The last gear of a toy's reducer turns the steel output shaft. It is driven by a plastic pinion of 10 teeth, module 0.5, 20° and profile shift +0.5, with its axis 12 mm away, and must turn 3.8 times slower. On the shaft it is pushed over a 2.0 mm length onto a knurled 2.4 mm seat, until it meets a 3.4 mm collar. Another gear runs freely on the same shaft, and its end face lies 2.5 mm from that collar. The torque is 15 mN·m when the toy is stalled and the speed at most 70 rpm, without grease. 200,000 are needed each year.

Turning 3.8 times slower than 10 teeth means 38 teeth. The pinion's shift of +0.5 is balanced by −0.5 here, which keeps the centres at 12 mm. The tip diameter is 19.5 mm.

Acetal runs dry against a plastic pinion, and injection moulding makes the teeth finished. The tooth force is 15 mN·m / 9.5 mm = 1.6 N. On a face of 1.4 mm that is about 1.6 / (1.4 × 0.5 × 0.3) = 8 MPa, little for acetal.

A rim of 1.4 mm would grip the knurl poorly, so a 5.4 mm hub lengthens the bore to 2.35 mm. That leaves 0.15 mm to the free gear. The bore is 2.34 mm: it passes the 2.0 mm shaft freely and grips only on the seat. A lead-in on the hub's end starts it on the knurl. The gates lie on the flat back, clear of the middle, where the free gear's end may run.

The part in FreeCAD (millimetres):

```python
"""Output gear. Pressed on its knurl, up to the output shaft's collar. z = 0 is the flat back; the hub's end, at the top, meets the collar"""

import math
import FreeCAD as App
import Part
from FreeCAD import Vector

DEEP_DRAFT = 0.6  # degrees, on the hub's outside; the bore is straight
FINE, FINE_BACKLASH = 0.5, 0.1
SPUR = (38, -0.5, 9.75)
STEEL_TIGHT = 0.06
OUTPUT_SEAT_D = 2.4
SPUR_T, WHEEL_PITCH, FLOAT = 1.4, 2.5, 0.15
WHEEL_YS = [2.7 - k * WHEEL_PITCH for k in range(4)]  # backs of the four wheels, on the lay shaft and the output shaft in turn
COVER_Y = WHEEL_YS[2] - 2 * WHEEL_PITCH


def polar(r, degrees):
    return Vector(r * math.cos(math.radians(degrees)), r * math.sin(math.radians(degrees)), 0)


def bore(d, z0, z1, lead1):
    """A hole from z0 up to z1, with a lead-in at its upper mouth."""
    r = d / 2
    hole = Part.makeCylinder(r, z1 - z0, Vector(0, 0, z0))
    lead = Part.makeCone(r, r + lead1, lead1, Vector(0, 0, z1 - lead1))
    return hole.fuse(lead)


def post(d, z0, z1):
    """A drafted round boss, d across at its root z0."""
    top = d / 2 - (z1 - z0) * math.tan(math.radians(DEEP_DRAFT))
    return Part.makeCone(d / 2, top, z1 - z0, Vector(0, 0, z0))


def teeth(module, gear, backlash):
    """An involute spur gear's outline, one tooth on X."""
    count, shift, tip = gear
    angle = math.radians(20)
    pitch = module * count / 2
    base, root = pitch * math.cos(angle), pitch - module * (1.25 - shift)
    thick = module * (math.pi / 2 + 2 * shift * math.tan(angle)) - backlash / 2
    involute = lambda a: math.tan(a) - a
    half = lambda r: math.degrees(thick / (2 * pitch) + involute(angle) - involute(math.acos(min(base / r, 1))))
    radii = (base, (base + tip) / 2, tip)
    step = 360 / count
    edges = []
    for k in range(count):
        mid = k * step
        rise = [polar(r, mid - half(r)) for r in radii]
        fall = [polar(r, mid + half(r)) for r in reversed(radii)]
        foot0, foot1 = polar(root, mid - half(base)), polar(root, mid + half(base))
        next_foot = polar(root, mid + step - half(base))
        edges += [
            Part.LineSegment(foot0, rise[0]).toShape(),
            Part.Arc(*rise).toShape(),
            Part.LineSegment(rise[-1], fall[0]).toShape(),
            Part.Arc(*fall).toShape(),
            Part.LineSegment(fall[-1], foot1).toShape(),
            Part.Arc(foot1, polar(root, mid + step / 2), next_foot).toShape(),
        ]
    return Part.Face(Part.Wire(edges))


length = WHEEL_YS[3] - COVER_Y - FLOAT
gear = teeth(FINE, SPUR, FINE_BACKLASH).extrude(Vector(0, 0, SPUR_T))
gear = gear.fuse(post(5.4, SPUR_T, length))
gear = gear.cut(bore(OUTPUT_SEAT_D - STEEL_TIGHT, 0, length, 0.2))

result = gear.removeSplitter()
Part.show(result)
```
